The lift carriage has two long arms, and this crosspiece joins them where the open part of the frame begins. One per carriage, 40 a year.

Heights are from the arms' underside, widths from the carriage's middle. The arms' flat inner faces are at ±681 mm. Their lower folds take up the first 10 mm of height. A sliding plate passes overhead, its lowest point at 75 mm. The lower runs of its two chains pass below that, each 14 mm wide at ±658 mm, with their undersides at 55.5 mm when straight. Their sprockets are 2,220 mm apart, and the piece lies 965 mm from the rear ones. Two 30 mm square struts meet the piece from behind at ±400 mm, and three short stubs of the same tube at 0 and ±340 mm. A sensor bracket hangs under its middle, on two M5 screws 18 mm apart, and can only be reached from below. When the crate clamps press, the arms pull on the piece with up to 2.2 kN. The arms and struts are mild steel.

Between the folds at 10 mm and the chains at 55.5 mm there are 45.5 mm of height. A 40 mm square tube set just above the folds butts on the arms' flat faces and tops out at 50 mm, which leaves 25 mm under the plate but only 5.5 mm under its chains.

That is too little for chains that sag. At 0.7 kg/m a chain hangs down 5.5 mm here under some 750 N of tension, and with any less it would rub on the bare tube. So the top takes a polyethylene pad under each chain, 4 mm thick and 28 mm wide, from 610 to 670 mm off the middle, with its front and rear edges bevelled. The pad lies 1.5 mm below a straight chain and 21 mm below the plate, and a slack chain slides on it. The two pads are separate pieces, screwed on after the welding.

I take 40 × 40 × 3 hollow section in S235, sawn square to 1,362 mm and welded between the arms. Its flat rear face also takes the struts without any notching. The 2.2 kN pull over some 420 mm² is 5 N/mm². The closed section is there for stiffness, to hold the arms in line.

A 3 mm wall would give an M5 thread fewer than four turns, and nobody can hold a nut inside the tube. So the lower wall has two 7 mm holes, 18 mm apart, for blind rivet nuts. The upper wall has two more such holes for each pad's countersunk M5 × 16 screws, at 620 and 638 mm off the middle, where the heads lie clear of the chain.

CAD program (CadQuery, mm):

```python
"""Root member. X runs across the carriage, Y up and Z forward, away from the struts; the origin is the tube's middle, 30 mm above the arms' underside."""

import cadquery as cq

RIVET_NUTS = {5: (7, 12, 6), 6: (9, 14, 6), 8: (11, 17, 7), 10: (13, 21, 8)}  # flush blind rivet nuts: hole, length, and the plain part in the wall and the fold behind it
SEAT = {screw: hole for screw, (hole, *_) in RIVET_NUTS.items()}
SWITCH_HOLES = [(30, -9), (30, 9)]
ARM_X = 685
ARM_WALL = 4
MEMBER = 40
MEMBERS = (-110, 620, 945)
MEMBER_L = 2 * (ARM_X - ARM_WALL)
STACK_EYE = MEMBERS[2] + SWITCH_HOLES[0][0]  # under the carriage's root, it looks for the stack's top
PAD_SCREWS = (620, 638)  # of the slide pad under each chain, from the carriage's middle


def box_tube(w, h, wall, length):
    """Cold-formed hollow section, EN 10219."""
    bore = cq.Workplane("XY").box(length, w - 2 * wall, h - 2 * wall).edges("|X").fillet(wall)
    return cq.Workplane("XY").box(length, w, h).edges("|X").fillet(2 * wall).cut(bore)


def switch_holes(u, v, du, dv):
    """The screws of a bracket that stands at (u, v) with its foot along (du, dv)."""
    return [(u + a * du - b * dv, v + a * dv + b * du) for a, b in SWITCH_HOLES]


def make_root_member():
    eye_screws = (
        cq.Workplane("XZ")
        .pushPoints([(x, z - MEMBERS[2]) for x, z in switch_holes(0, STACK_EYE, 0, -1)])
        .circle(SEAT[5] / 2)
        .extrude(MEMBER / 2)
    )
    pad_screws = (
        cq.Workplane("XZ")
        .pushPoints([(s * x, 0) for s in (-1, 1) for x in PAD_SCREWS])
        .circle(SEAT[5] / 2)
        .extrude(-MEMBER / 2)
    )
    return box_tube(MEMBER, MEMBER, 3, MEMBER_L).cut(eye_screws).cut(pad_screws)


result = make_root_member()
```
